Toggle latches pull a drone's wing panels together. Each lies sunk in the wing's surface and needs a base beneath it. There are six per aircraft, so 600 a year.

Measure from the latch's pivot: forward is toward the joint, and height 0 is the latch's mounting face, in mm.

- The latch plate is 10.6 wide and runs from 4 ahead to 40 behind the pivot. Two 2.9 x 9.5 tapping screws hold it, 10 and 28 behind, on the centre line, through 1 mm of plate.
- The wing's end rib has its face 8 ahead.
- The skin's outer surface is at height 4, and it is 1 thick. Its opening is 25 wide and ends 41 behind.
- A spar passes below: stay above height -11.
- The shut latch pulls forward with 120 N, about 5 above the mounting face.
- Rain can enter the opening.

600 a year is still few for a mould, and the piece is small enough to nest many to a build. It is therefore printed in PA12 powder.

It is a tray 51 long and 30 wide. Its open end is bonded to the rib, so the latch's 120 N goes straight into that face. The rim stands 2 mm above the floor and runs round the other three sides, 2.5 mm wide along the sides and 2 mm at the end. It lies 1 mm under the skin, and a glue bead fills that gap, which allows for the wing's curve and closes the pocket against water.

The floor is 2.5 mm thick and hollow beneath, with 2 mm walls. That is too thin for the screws, so two 7 mm posts run down to height -9.5. With 1 mm of latch plate under the head, 8.5 mm of screw bites in the 2.3 mm pilot holes. The posts end 1.5 mm above the limit set by the spar.

The model, in CadQuery:

```python
"""Latch seat."""

import math
import cadquery as cq

FACE_RIB = 4  # thickness of the ribs at the field joints
LATCH_PIVOT, LATCH_SUNK, LATCH_POCKET, LATCH_FLOOR = 12, 4, 25, 9.5  # pivot from the seam; depth and width of the pocket; reach of walls and posts below its floor
LATCH_LONG = 53
LATCH_SCREWS = ((-10, 0), (-28, 0))
LOW = (True, True, False)
start = LATCH_PIVOT - LATCH_LONG - 2
end = LATCH_PIVOT - FACE_RIB
screws = LATCH_SCREWS

closed_end = start if abs(start) > abs(end) else end
middle = (start + end) / 2

pocket = (
    cq.Workplane("XY")
    .box(end - start, LATCH_POCKET, 5, centered=LOW)
    .translate((middle - math.copysign(2, closed_end), 0, 0))
)
underside = (
    cq.Workplane("XY")
    .box(end - start - 4, LATCH_POCKET + 1, LATCH_FLOOR, centered=LOW)
    .translate((middle, 0, -2.5 - LATCH_FLOOR))
)
posts = cq.Workplane("XY").pushPoints(screws).circle(3.5).extrude(-LATCH_FLOOR)

tray = (
    cq.Workplane("XY")
    .box(end - start, LATCH_POCKET + 5, LATCH_FLOOR + LATCH_SUNK - 2, centered=LOW)
    .translate((middle, 0, -LATCH_FLOOR))
    .cut(pocket)
    .cut(underside)
    .union(posts)
    .pushPoints(screws)
    .hole(2.3)
)

result = tray
```
